Please design the housing between a robot's iron base and its connector plate. The datum is the base's flat rear face; heights count from the floor of the base.

The base has an opening 170 wide and 110 high, centred at height 112, and M6 threads at ±103 from the middle, at heights 48 and 160. Its flat face ends at about 200. The connector plate is 270 wide, reaches from height 15 to 232, and stands parallel to the base, 75 mm behind it. Its M5 screws sit at ±128.5, at heights 35, 123 and 211.

Inside, a 64-pole socket's leads must bend round into the opening, past a small circuit board. The plate and what it holds weigh about 4 kg, and two thick cables tug at it. Spray mustn't get in. Customers also want one M6 thread on a side for their own bracket. 200 a year.

The plate is taller than the face it must be joined to, so the box flares: its top climbs from 199 mm at the base to 231 at the plate. The other three sides open by nearly 4 mm, which is also their draft. A sand casting in A356 gives this shape in one piece, with no seams to seal.

The walls are 12 mm thick, but the sloping top grows from about 11 at the rim to 16 where it meets the floor. The load doesn't ask for 12 mm at the sides; the M5 threads do, since they go straight into the rim at ±128.5 and so need no bosses that would steal room from the leads.

Both end faces are milled flat for liquid gasket. The floor has a window to match the base's opening, and four counterbored M6 holes that are reached through the open mouth before the plate goes on. One side has a tapped M6 hole on a 13 mm spot face, so that a plain screw can close it when no bracket is fitted. The thread goes right through the wall, so this screw, or the bracket's, must be set in thread sealant to keep spray out.

The model, in FreeCAD:

```python
"""Connector box. z = 0 is the base's rear face, z points to the connector plate, and y is the height over the base's floor."""

import math
import FreeCAD as App
import Part
from FreeCAD import Vector

DRILL_POINT = 140
PITCH = {5: 0.8, 6: 1}
CLEARANCE = {6: 6.6}
COUNTERBORE = {6: 11}
X, Z = Vector(1, 0, 0), Vector(0, 0, 1)


def grid(xs, ys, z):
    return [Vector(x, y, z) for y in ys for x in xs]


def oblong(x0, x1, y0, y1, radius, z):
    """A wire with rounded corners, at that height."""
    corners = [
        (x0 + radius, y0 + radius, 180),
        (x1 - radius, y0 + radius, 270),
        (x1 - radius, y1 - radius, 0),
        (x0 + radius, y1 - radius, 90),
    ]
    turns = []
    for x, y, start in corners:
        angles = [math.radians(start + turn) for turn in (0, 45, 90)]
        turns.append([Vector(x + radius * math.cos(a), y + radius * math.sin(a), z) for a in angles])
    edges = []
    for turn, following in zip(turns, turns[1:] + turns[:1]):
        edges.append(Part.Arc(*turn).toShape())
        edges.append(Part.LineSegment(turn[-1], following[0]).toShape())
    return Part.Wire(edges)


def holes(points, normal, steps):
    """Holes that enter the metal against the normal. The steps are (diameter, depth), and the drill's is the last."""
    drill, depth = steps[-1]
    point = drill / 2 / math.tan(math.radians(DRILL_POINT / 2))
    tools = []
    for p in points:
        tools += [Part.makeCylinder(d / 2, length, p, -normal) for d, length in steps]
        tools.append(Part.makeCone(drill / 2, 0, point, p - normal * depth, -normal))
    return tools


def tapped(points, normal, size, length):
    """Tapped holes, drilled three pitches deeper than the thread."""
    pitch = PITCH[size]
    return holes(points, normal, [(size, length), (size - pitch, length + 3 * pitch)])


STOCK = 3  # on cast faces that are machined
BLANK_SIZE = 6  # closes a tapped hole that is there for the user's brackets
BLANK_SPOT = 13  # the spot face under its head
BOX_DEPTH, BOX_WALL = 75, 12
BOX_FRONT, BOX_BACK = (-131, 131, 19, 198), (-135, 135, 15, 232)  # outlines at the base and at the plate
BOX_WINDOW, BOX_WINDOW_AT = (170, 110, 20), (0, 112)
BOX_BOLT_SIZE, BOX_BOLT_GRIP = 6, 8
BOX_BOLTS = grid((-103, 103), (48, 160), BOX_WALL)
BOX_BLANK = Vector(BOX_FRONT[1], 94, 19)
CONNECTOR_PLATE_T = 6.35
CONNECTOR_PLATE_BOLT_SIZE, CONNECTOR_PLATE_BOLT_LENGTH = 5, 16
CONNECTOR_PLATE_BOLTS = grid((-128.5, 128.5), (35, 123, 211), BOX_DEPTH)


def blank_ways(face, normal, wall):
    """Tapped holes through a cast wall, spot-faced down to that face."""
    pitch, through = PITCH[BLANK_SIZE], wall + STOCK
    steps = [
        (BLANK_SPOT, STOCK),
        (BLANK_SIZE, through + 2 * pitch + 0.5),
        (BLANK_SIZE - pitch, through + 3.5 * pitch + 1),
    ]
    return holes([face + normal * STOCK], normal, steps)


def box_window():
    width, height, radius = BOX_WINDOW
    x, y = BOX_WINDOW_AT
    wire = oblong(x - width / 2, x + width / 2, y - height / 2, y + height / 2, radius, 0)
    return Part.Face(wire).extrude(Z * BOX_WALL)


def connector_box_body():
    return Part.makeLoft([oblong(*BOX_FRONT, 10, -STOCK), oblong(*BOX_BACK, 10, BOX_DEPTH + STOCK)], True)


def connector_box_room():
    front, back = [[edge + BOX_WALL * side for edge, side in zip(edges, (1, -1, 1, -1))] for edges in (BOX_FRONT, BOX_BACK)]
    floor = BOX_WALL - 1
    room = Part.makeLoft([oblong(*front, 6, floor), oblong(*back, 6, BOX_DEPTH + STOCK)], True)
    return room.makeFillet(4, [e for e in room.Edges if abs(e.CenterOfMass.z - floor) < 0.01])


casting = connector_box_body().cut(connector_box_room())

# the base and the plate's face, milled flat
casting = casting.common(Part.makeBox(290, 240, BOX_DEPTH, Vector(-145, 4, 0)))

cuts = holes(
    BOX_BOLTS,
    Z,
    [(COUNTERBORE[BOX_BOLT_SIZE], BOX_WALL - BOX_BOLT_GRIP), (CLEARANCE[BOX_BOLT_SIZE], BOX_WALL + 0.5)],
)
cuts += tapped(
    CONNECTOR_PLATE_BOLTS,
    Z,
    CONNECTOR_PLATE_BOLT_SIZE,
    CONNECTOR_PLATE_BOLT_LENGTH - CONNECTOR_PLATE_T + 2 * PITCH[CONNECTOR_PLATE_BOLT_SIZE],
)
cuts.append(box_window())
cuts += blank_ways(BOX_BLANK, X, BOX_WALL)

result = casting.cut(cuts)
Part.show(result)
```
